This plate carries all fixed parts of a benchtop rubbing machine. Datum: middle of its front edge, top face; x right, y back, in mm.

- Front housing, 186 × 50, flush in front: M6 threads at (±40, 15) and (±65, 42); 4 mm dowels at (±45, 42).
- Rear block: M6 threads at (±48, 380); dowels at (±82, 380). A box behind it reaches y 425.
- Two 16 mm posts at (±110, 305), located by the plate, with M6 threads in their ends. Their feet have M6 threads 6.5 either side of each post, at y 322.
- Sensor rail: M3 at x −89.5, y 82 to 322, every 48.
- Hose clips below: M4 at (−62, 15) and (−65, 409).
- M5 table screws are reached from below at (±43, 220).
- Four corner feet, 25 diameter, 15 high, M6 × 6 studs.
- Each post brings 2.9 N m. Plate mass under 5 kg.
- 20 a year.

The plate has to place the posts and both end blocks truly to each other, so all their seats are cut in one piece. I mill it from aluminium 6061-T6, 250 × 425 × 12 mm. That is 1,275 cm³, or 3.4 kg; steel would be 10 kg.

The 12 mm thickness suits the screws. An M6 head sunk 6.5 mm leaves 5.5 mm beneath it. The post seats are bored 5 mm deep from above and leave 7 mm, too little for a sunk head, so those two heads hang below the plate within the feet's 15 mm.

The dowel holes go right through, reamed 0.02 mm under size to grip the pins. Two 11 mm holes pass the table screws and their key. The feet's threads are blind, 7.5 mm deep for 6 mm studs, and stand 13 mm in from the edges.

The part in build123d (millimetres):

```python
"""Base plate."""

import math
from typing import NamedTuple
from build123d import *

FOOT_INSET = 13
BASE_W, BASE_T = 250, 12
BASE_L = 425  # rear end
LEAD_IN = 0.5  # chamfer on seats and shaft ends
PIN_FIT = 0.02  # off the hole, for a bought pin that is pressed in
DOWEL_D = 4
SHAFT_X = 65
SHAFT_D = 16
TRAVEL_FRONT, TRAVEL_REAR = 79, 71  # 150 in all; the table runs clear of the roller at both ends
OVERRUN = 5
HOUSING_D = 50
FRONT_WALL = 8
REAR_WALL = 6
CHAMBER_D = 14
REAR_WALL_Y = FRONT_WALL + CHAMBER_D
CHAMBER_Y = FRONT_WALL + CHAMBER_D / 2
BAY_Y = REAR_WALL_Y + REAR_WALL
HOUSING_SCREWS = [(side * x, y) for side in (-1, 1) for x, y in ((40, CHAMBER_Y), (SHAFT_X, 42))]
HOUSING_DOWELS = [(-45, 42), (45, 42)]
CARRIAGE_Y = BAY_Y + OVERRUN + TRAVEL_FRONT
CARRIAGE_L = 182
TABLE_Y = 48  # behind the carriage's front
PLENUM_Y = 60
TABLE_SCREWS = [(x, y) for x in (-43, 43) for y in (16, 100)]
KEY_WAY_D, KEY_WAY_Y = 11, CARRIAGE_Y + TABLE_Y + PLENUM_Y  # each pair of table screws is run over these holes in the base
BLOCK_Y = CARRIAGE_Y + CARRIAGE_L + TRAVEL_REAR + OVERRUN
BLOCK_SCREWS, BLOCK_DOWELS = [(-48, 10), (48, 10)], [(-82, 10), (82, 10)]
RAIL_X = -90.5
RAIL_SCREWS = [(1, 32 + 48 * i) for i in range(6)]
TUBE_D = 4
UNION_D = 10
TUBE_X, TUBE_CLIPS_Y = -52, (15, BASE_L - 16)  # under the base
POST_X = 110
POST_Y = 305
POST_SEAT = 5  # bored in the base, which so sets the posts' spacing
STAND_SCREWS = [(-6.5, 17), (6.5, 17)]
UP = (0, 0, 1)
DOWN = (0, 0, -1)
PITCH = {3: 0.5, 4: 0.7, 5: 0.8, 6: 1}
CLEARANCE = {3: 3.4, 4: 4.5, 5: 5.5, 6: 6.6}
COUNTERBORE = {3: (6, 3.4), 4: (8, 4.4), 5: (10, 5.5), 6: (11, 6.5)}
POINT = math.tan(math.radians(20)) / 2  # height of a 140 degree drill point, in diameters
HANGING = (Align.CENTER, Align.CENTER, Align.MAX)


class Holes(NamedTuple):
    """Like holes that run along way from their mouths. A pilot is the smaller hole that goes on below a thread or a reamed length; a stretch makes a slot."""
    kind: str
    d: float
    depth: float
    way: tuple
    mouths: list
    through: bool = False
    pilot: tuple = None
    counterbore: tuple = None
    lead_in: float = 0
    pitch: float = 0
    stretch: tuple = None


def drilled(d, depth, way, mouths, through=False, counterbore=None):
    return Holes("drilled", d, depth, way, mouths, through, counterbore=counterbore)


def clearance(m, depth, way, mouths, sunk=False):
    return Holes("drilled", CLEARANCE[m], depth, way, mouths, True, counterbore=COUNTERBORE[m] if sunk else None)


def tapped(m, depth, way, mouths, through=False, pitch=None, drill_depth=None, counterbore=None):
    pitch = pitch or PITCH[m]
    return Holes("tapped", m, depth, way, mouths, through, (round(m - pitch, 1), drill_depth or depth + 2 * pitch), counterbore, pitch=pitch)


def reamed(d, depth, way, mouths, through=False):
    return Holes("reamed", d, depth, way, mouths, through, (round(d - 0.2, 1), depth + 1), lead_in=LEAD_IN if d > 6 else 0.3)


def bored(d, depth, way, mouths, through=False):
    return Holes("bored", d, depth, way, mouths, through, lead_in=LEAD_IN)


def facing(mouth, way):
    """The place at a mouth whose -z runs along way."""
    return Plane(mouth, z_dir=-Vector(way)).location


def slot_section(slots, grow=0):
    """At the slots' mouths, facing the way they run."""
    stretch, wide = Vector(slots.stretch), slots.d + 2 * grow
    with BuildSketch(*[Plane(mouth, x_dir=stretch, z_dir=slots.way) for mouth in slots.mouths]) as section:
        SlotOverall(wide + stretch.length, wide)
    return section.sketch


def cut_holes(patterns):
    """Cuts each named pattern of holes from the part that is being built."""
    for holes in patterns.values():
        if holes.kind == "slot":
            extrude(slot_section(holes), amount=holes.depth, mode=Mode.SUBTRACT)
            extrude(slot_section(holes, holes.lead_in), amount=holes.lead_in, taper=45, mode=Mode.SUBTRACT)
            continue
        with Locations(*[facing(mouth, holes.way) for mouth in holes.mouths]):
            Cylinder(holes.d / 2, holes.depth, align=HANGING, mode=Mode.SUBTRACT)
            if holes.counterbore:
                Cylinder(holes.counterbore[0] / 2, holes.counterbore[1], align=HANGING, mode=Mode.SUBTRACT)
            if holes.lead_in:
                Cone(holes.d / 2, holes.d / 2 + holes.lead_in, holes.lead_in, align=HANGING, mode=Mode.SUBTRACT)
            if not holes.through and holes.kind in ("drilled", "tapped", "reamed"):
                d, depth = holes.pilot or (holes.d, holes.depth)
                if holes.pilot:
                    Cylinder(d / 2, depth, align=HANGING, mode=Mode.SUBTRACT)
                with Locations((0, 0, -depth)):
                    Cone(0, d / 2, POINT * d, align=HANGING, mode=Mode.SUBTRACT)


def clip_reach(d):
    """From the middle of a P-clip's loop to its screw."""
    return d / 2 + 8


BASE_HOLES = {
    "feet": tapped(6, 7.5, UP, [(x * (BASE_W / 2 - FOOT_INSET), y, -BASE_T) for x in (-1, 1) for y in (FOOT_INSET, BASE_L - FOOT_INSET)]),
    "housing screws": clearance(6, BASE_T, UP, [(x, y, -BASE_T) for x, y in HOUSING_SCREWS], sunk=True),
    "rear block screws": clearance(6, BASE_T, UP, [(x, BLOCK_Y + y, -BASE_T) for x, y in BLOCK_SCREWS], sunk=True),
    "post seats": bored(SHAFT_D, POST_SEAT, DOWN, [(x, POST_Y, 0) for x in (-POST_X, POST_X)]),
    "post screws": clearance(6, BASE_T, UP, [(x, POST_Y, -BASE_T) for x in (-POST_X, POST_X)]),
    "post foot screws": clearance(6, BASE_T, UP, [(side * POST_X + x, POST_Y + y, -BASE_T) for side in (-1, 1) for x, y in STAND_SCREWS], sunk=True),
    "dowels": reamed(DOWEL_D - PIN_FIT, BASE_T, UP, [(x, y, -BASE_T) for x, y in HOUSING_DOWELS] + [(x, BLOCK_Y + y, -BASE_T) for x, y in BLOCK_DOWELS], through=True),
    "key ways": drilled(KEY_WAY_D, BASE_T, UP, [(x, KEY_WAY_Y, -BASE_T) for x, _ in TABLE_SCREWS[::2]], through=True),
    "tube clips": tapped(4, 7.5, UP, [(TUBE_X - clip_reach(d), y, -BASE_T) for d, y in zip((TUBE_D, UNION_D), TUBE_CLIPS_Y)]),
    "rail screws": tapped(3, 8, DOWN, [(RAIL_X + x, HOUSING_D + y, 0) for x, y in RAIL_SCREWS]),
}

with BuildPart() as base:
    with BuildSketch():
        Rectangle(BASE_W, BASE_L, align=(Align.CENTER, Align.MIN))
    extrude(amount=-BASE_T)
    cut_holes(BASE_HOLES)

result = base.part
```
